The actuator that tilts a treatment chair's seat pushes off a horizontal steel plate, 8 mm thick. Design the piece that anchors its lower pin, on the chair's centreline.

- Pin: 10 mm, lying across the chair, 22.5 mm above the plate.
- Actuator eye: 28 mm across, with a slot 8.4 mm wide that reaches 17 mm from the pin toward the actuator.
- Push: up to 8,000 N, along a line rising forward at 38° to 68°.
- The plate ends 20 mm ahead of the pin. It is supported from below only from 85 mm behind the pin rearward.
- A cable grommet's edge lies 176 mm behind the pin.
- 200 a year; joined to the plate for good.

The eye's slot decides the form: a single upright tab, 8 mm thick, rounded to 13 mm about the pin so that it stays 4 mm clear of the slot's floor. The pin's pressure on the hole is 8,000 / (10 × 8) = 100 MPa, which S355 carries easily.

The push also bends the plate where it overhangs its support. So the tab doesn't stop under the pin but runs back as a rib, 30 mm high at 97 mm behind the pin and tapering to 10 at its end, 157 mm behind. That takes the bending well past the edge of the support, and still ends short of the grommet. In front it stops 13 mm ahead of the pin, which leaves plate for the weld to go round.

It is laser-cut in one outline and welded along its whole foot. The 10 mm hole is reamed after welding, when the heat has done its pulling.

The part in build123d (millimetres):

```python
"""Tilt foot tab, drawn flat: x runs forward and y up, from a point 167 behind the pin and 83 below it. The plate's top lies at y = CRADLE_TOP."""

import math
from build123d import *

TAB = 8
NUT_PLATE = 10
SHEET = 1.5
EYE_HOLE = 10
TAB_R = 13
CARRIER_TOP = 41
PEDESTAL_TOP = CARRIER_TOP + NUT_PLATE + SHEET
CRADLE_TOP = PEDESTAL_TOP + TAB
TILT_FOOT = (167, 83)
Z = Vector(0, 0, 1)


def belt(*wheels):
    """The outline of a belt laid anticlockwise round (x, y, radius): 0 is a corner, a negative radius a hollow."""
    wheels = [(Vector(w[0], w[1]), w[2] if len(w) > 2 else 0) for w in wheels]
    normals = []
    for (a, ra), (b, rb) in zip(wheels, wheels[1:] + wheels[:1]):
        normals.append(math.atan2((b - a).Y, (b - a).X) - math.acos((ra - rb) / (b - a).length))
    edges = []
    for k, (centre, r) in enumerate(wheels):
        on = lambda angle, c=centre, radius=r: c + Vector(math.cos(angle), math.sin(angle)) * radius
        if r:
            sweep_angle = (normals[k] - normals[k - 1]) % math.tau - math.tau * (r < 0)
            edges.append(Edge.make_three_point_arc(on(normals[k - 1]), on(normals[k - 1] + sweep_angle / 2), on(normals[k])))
        edges.append(Edge.make_line(on(normals[k]), on(normals[k], *wheels[(k + 1) % len(wheels)])))
    return Face(Wire(edges))


def plate(outline, thickness, holes=()):
    """A flat piece from its outline and (x, y, diameter) of its holes."""
    with BuildPart() as flat:
        with BuildSketch():
            add(outline)
            for x, y, d in holes:
                with Locations((x, y)):
                    Circle(d / 2, mode=Mode.SUBTRACT)
        extrude(amount=thickness, dir=Z)
    return flat.part


y, z = TILT_FOOT

result = plate(belt((10, CRADLE_TOP), (y + TAB_R, CRADLE_TOP), (y, z, TAB_R), (70, CRADLE_TOP + 30), (10, CRADLE_TOP + 10)), TAB, [(y, z, EYE_HOLE)])
```
